A table clock's wooden case stands on a moulded wooden plinth. This part lies between them, takes up small unevenness in the wood, and shows as a dark line all round. Measured from the common centre:

- The plinth's flat top is 163 mm square. The part mustn't overhang it.
- The case's outline is 153 mm square, and 158 mm at its corner posts. All of it must rest on the part.
- Eight 3 mm wood screws pass through at (±50, ±70.5) and (±70.5, ±50) and pull the joint together.
- Four 13 mm openings in the plinth, at (±41, ±35), let a socket reach nuts above. They must stay open.
- The clock stands in dry, heated rooms.
- 1,000 are needed a year.

The joint needs something soft that gives under the screws and looks finished at its edge. Black felt, 1 mm thick, does both.

I make it 161 mm square. It then stops 1 mm inside the plinth's edge and shows 1.5 mm beyond the corner posts, so a small error in placing it neither overhangs nor leaves a post unsupported. The corners have a 1.5 mm radius.

The screw holes are 4 mm, which leaves 0.5 mm round each screw, so that the thread doesn't catch the felt and wind it up. The four socket holes are 13 mm, like those in the plinth.

Everything is a flat outline, so a steel-rule die with punches cuts the whole piece in one stroke.

The part in OpenSCAD (millimetres):

```openscad
// Mat.

$fn = 96;

function square(x, y) = [[x, y], [-x, y], [-x, -y], [x, -y]];

SPANNER_HOLE = 13;  // a socket passes through the plinth and these holes to the nuts above
MAT_W = 161;
FELT_T = 1;
CORNER_R = 1.5;
SCREW_HOLE = 4;
PLINTH_SCREWS = [for (p = square(50, 70.5)) each [p, [p.y, p.x]]];
COLUMNS = square(41, 35);

module mat() {
    linear_extrude(FELT_T)
        difference() {
            offset(r = CORNER_R)
                square(MAT_W - 2 * CORNER_R, center = true);
            for (p = COLUMNS)
                translate(p) circle(d = SPANNER_HOLE);
            for (p = PLINTH_SCREWS)
                translate(p) circle(d = SCREW_HOLE);
        }
}

mat();
```
